Inside a robot's forearm, one shaft runs through another and drives the last wrist axis. Design the inner one. Positions are along its line from the elbow axis. A belt pulley with a 10 mm bore sits at 62.5 to 73.5 mm, its M4 set screw at 68. A gear with a 10.02 mm bore sits at 505 to 524 mm, its M4 set screw at 519. Between them the outer shaft holds two drawn-cup needle bearings for a 10 mm shaft, without inner rings, at 74.5 to 84.5 and 494 to 504 mm.

Torque is 1.9 N m, reversing, at up to 1,700 rpm. Twist matters more than strength, as it shows at the tool; the gears after it reduce by 17.7. We need 60 a year.

The needles run straight on this shaft, so it must be hard, round and ground. Bought hardened shafting of 10 mm is all three already; we cut it to 461.5 mm, from the pulley's outer face to the gear's end, and chamfer both ends so that they enter the needles without harm.

At 1.9 N m the stress is only 10 N/mm². Over the 451 mm between the set screws the shaft winds up by 0.6°, and the gearing brings that down to 0.04° at the tool.

Two flats, 0.7 mm deep and 7 mm long, lie under the set screws at 68 and 519 mm. They keep the screws from slipping, and any burr stays below the diameter, so the pulley still comes off. Each ends at least 3 mm from the nearest needle track. There are no steps, so the shaft slides in from either end.

The model, in OpenSCAD:

```openscad
// Inner drive shaft.

$fn = 96;

eps = 0.3;
edge = 0.5;  // chamfer of the ends

// Steps read z, d, z
INNER_SHAFT = [62.5, 10, 524];
INNER_FLATS = [68, 519];
flat_length = 7;
flat_depth = 0.7;

// Half the section of a turned piece as (r, z), its outer corners chamfered.
module profile(start, d, end) {
    polygon([
        [0, start],
        [d / 2 - edge, start],
        [d / 2, start + edge],
        [d / 2, end - edge],
        [d / 2 - edge, end],
        [0, end]
    ]);
}

module flat(d, middle, length, depth) {
    translate([d / 2 - depth, -d / 2 - 3, middle - length / 2])
        cube([depth + eps, d + 6, length]);
}

difference() {
    rotate_extrude()
        profile(INNER_SHAFT[0], INNER_SHAFT[1], INNER_SHAFT[2]);
    for (z = INNER_FLATS)
        flat(INNER_SHAFT[1], z, flat_length, flat_depth);
}
```
